Prints are made on this removable sheet, which the user lifts off a 3D printer's hot table and flexes until the print comes loose. The table is 190 mm wide; from its centre it reaches 93 mm to the front. Magnets in it hold the sheet down. Two pins, 3 mm in diameter and 1.8 mm proud, stand at x = ±48, y = −97 and must locate the sheet sideways and to the rear. A 0.2 mm plastic film is glued on the upper face over its whole area. The print area is 180 × 180 mm about the centre. The sheet works at 100 °C, is bent thousands of times, and must spring back flat. Fingers need a hold at the front. Yearly need: 30,000.

The sheet has to be magnetic and to spring back, which calls for hardened spring steel strip. At 0.5 mm thick, bending to a 50 mm radius gives 210,000 × 0.5 / (2 × 50) = 1,050 MPa, which such strip bears. At 1 mm the stress would double and the sheet would stay bent.

It is blanked in one stroke. At the rear, a tongue 92.6 mm wide lies between the pins with 0.2 mm of play on each side, and the edges beside it stop 0.5 mm short of the pins. The user pushes the sheet back until it meets them.

At the front, two ears reach to y = 99, 6 mm past the table, for the fingers. They get nearly as hot as the table, and steel at 100 °C burns at a touch: the writer of the printer's manual is asked for a warning to let the sheet cool below 45 °C before lifting it. Outer corners have 4 mm radii, so they don't stab the hand. The radii don't blunt the edges, though, and blanking leaves a burr on them that cuts: they are deburred all round, above and below, to a break of 0.1 mm, before the sheet is lacquered. A stoved lacquer keeps off rust.

The model, in build123d:

```python
"""Print sheet."""

from build123d import *

SHEET_THICK = 0.5
SHEET_EDGE = 0.1  # break of the edges, deburred after blanking so that they don't cut the hand
BED_HALF = 95
BED_PINS = [(i * 48, -97) for i in (-1, 1)]


def sheet_outline():
    """Two ears at the front to lift it by; the tongue at the rear lies between the bed's pins."""
    tongue = BED_PINS[1][0] - 1.7
    half = [(tongue - 4, -101), (tongue, -97), (tongue, -BED_HALF), (BED_HALF, -BED_HALF), (BED_HALF, 99), (72, 99), (64, 93)]
    return half + [(-x, y) for x, y in reversed(half)]


thick = SHEET_THICK

with BuildPart() as sheet:
    with BuildSketch() as outline:
        Polygon(*sheet_outline(), align=None)
        fillet([v for v in outline.vertices() if abs(v.X) > 60], 4)
        fillet([v for v in outline.vertices() if abs(v.X) < 60], 1)
    extrude(amount=thick)
    for side in (0, -1):  # lower and upper rim
        chamfer(sheet.edges().group_by(Axis.Z)[side], SHEET_EDGE)

result = sheet.part
```
